- Piston rod and sole guide of one gripper finger; it slides 40 mm at 150 mm/s.
- Datum: middle of the body, finger closed; plus is toward the finger.
- Bushes: 10 mm bore, from 53 to 60 mm on both sides. Seal lips reach 65.4 mm.
- Finger: clamped from +73 to at most +90 by an M8 lock nut at 10 N m. First a washer with an 8.2 mm hole, 1.5 mm thick, then an 8 mm hole with flats 6 mm apart.
- Other finger: the rod's free end passes through its 11.5 mm hole, from -73 to -90 with both fingers closed.
- A toothed sleeve, -45.8 to +5.8, is cross-pinned with 3 mm pins at -10 and -34.
- Pistons: O-rings 8.5 x 1 mm at +8.5 and -48.5; wire clips DIN 7993 A10 at +11.9 and -51.9.
- Loads: 113 N along the finger's travel and 125 N sideways, both 40 mm off the axis; the 113 N also acts 17 mm to the side of it. The sleeve's key, at the datum, resists the roll with 630 N.
- A fitter must be able to hold the rod while tightening the nut.
- 1,000 a year, for dry air.

The rod is bearing, seal surface and beam together. I turn it from tempered 420 stainless, induction harden the running length and shoulder, then grind and polish. The stud stays soft, so its thread is tough.

The running diameter is 9.985 mm, which leaves 0.015 mm in the bushes. Bending is worst at the +8.5 gasket groove, 8.5 mm across: about 15.3 N m with both loads acting, or 253 MPa.

The nut pulls with about 6 kN. The shoulder has only some 16 mm² on the washer, near 380 MPa, which is why it is hardened. Flats 5.96 mm across start 1 mm up the stud and clock the finger. An undercut ends the thread.

The free end reaches -113 and has spanner flats 7 mm across. They run out at -106.5. At full stroke that is -66.5, still 1.1 mm outside the seal's lip. A 30 degree taper leads the end through the seals.

The part in CadQuery (millimetres):

```python
"""Piston rod. Induction hardened from the free end to the shoulder, which bears the nut's preload. The stud stays soft."""

import math
import cadquery as cq

BODY_L = 135
FINGER_T, FINGER_GAP = 17, 5.5
ROD_D = 10
ROD_OUT = 23
STROKE = 40  # of each finger
EDGE = 0.3
PLAY = 0.03  # running and slip fits; it comes off the shaft
ROD_PLAY = 0.015
END_X = BODY_L / 2
FINGER_X = END_X + FINGER_GAP
CLIP_X = 11.9
CLIP_GROOVE_R, CLIP_GROOVE_D = 0.5, 9.2
GASKET_X = 8.5
GASKET_ID = 8.5
GASKET_GROOVE_W = 1.3
TAIL_GASKET_X, TAIL_CLIP_X = -STROKE - GASKET_X, -STROKE - CLIP_X
PIN_XS = (-10, -34)
PIN_D = 3
FLATS, FLAT_L = 7, 5
TIP_L, TIP_ANGLE = 2, 30
STUD_M, PILOT_L, UNDERCUT_W, UNDERCUT_D = 8, 6.5, 2, 6.4
DRIVE_FLATS, DRIVE_PLAY, DRIVE_START = 6, 0.04, 1  # flats on the stud clock the finger
TAIL_X, STUD_END_X = FINGER_X + FINGER_T + ROD_OUT, FINGER_X + FINGER_T


def slope(rise, angle=30):
    """The length of a lead-in of that rise."""
    return rise / math.tan(math.radians(angle))


r, stud = (ROD_D - ROD_PLAY) / 2, STUD_M / 2
pilot, thread = FINGER_X + PILOT_L, FINGER_X + PILOT_L + UNDERCUT_W
tip_r = r - TIP_L * math.tan(math.radians(TIP_ANGLE))
root = UNDERCUT_D / 2
rod = (
    cq.Workplane("XZ")
    .polyline([
        (0, -TAIL_X), (tip_r, -TAIL_X), (r, TIP_L - TAIL_X), (r, FINGER_X - slope(EDGE)), (r - EDGE, FINGER_X),
        (stud - PLAY / 2, FINGER_X), (stud - PLAY / 2, pilot), (root, pilot), (root, thread), (stud, thread),
        (stud, STUD_END_X - stud + root), (root, STUD_END_X), (0, STUD_END_X),
    ])
    .close()
    .revolve(360, (0, 0), (0, 1))
)

# grooves for gaskets and wire clips
gasket_grooves = (
    cq.Workplane("XZ")
    .pushPoints([((GASKET_ID + r) / 2, x) for x in (GASKET_X, TAIL_GASKET_X)])
    .rect(r, GASKET_GROOVE_W)
    .revolve(360, (0, 0), (0, 1))
)
clip_grooves = (
    cq.Workplane("XZ")
    .pushPoints([(CLIP_GROOVE_D / 2 + CLIP_GROOVE_R, x) for x in (CLIP_X, TAIL_CLIP_X)])
    .circle(CLIP_GROOVE_R)
    .revolve(360, (0, 0), (0, 1))
)
rod = rod.cut(gasket_grooves).cut(clip_grooves)

# spanner flats, which run out at 45 degrees
flat = (
    cq.Workplane("YZ")
    .polyline([
        (FLATS / 2, -TAIL_X), (ROD_D, -TAIL_X),
        (ROD_D, FLAT_L - TAIL_X + ROD_D - FLATS / 2), (FLATS / 2, FLAT_L - TAIL_X),
    ])
    .close()
    .extrude(ROD_D, both=True)
)
rod = rod.cut(flat).cut(flat.mirror("XZ"))

# the stud's flats
drive_flats = (
    cq.Workplane("XY", origin=(0, 0, FINGER_X + DRIVE_START))
    .pushPoints([(0, side * (DRIVE_FLATS - DRIVE_PLAY + ROD_D) / 2) for side in (-1, 1)])
    .box(ROD_D, ROD_D, FINGER_T, centered=(True, True, False))
)
rod = rod.cut(drive_flats)

pin_holes = (
    cq.Workplane("XZ")
    .pushPoints([(0, x) for x in PIN_XS])
    .circle(PIN_D / 2)
    .extrude(ROD_D, both=True)
)
rod = rod.cut(pin_holes)

result = rod
```
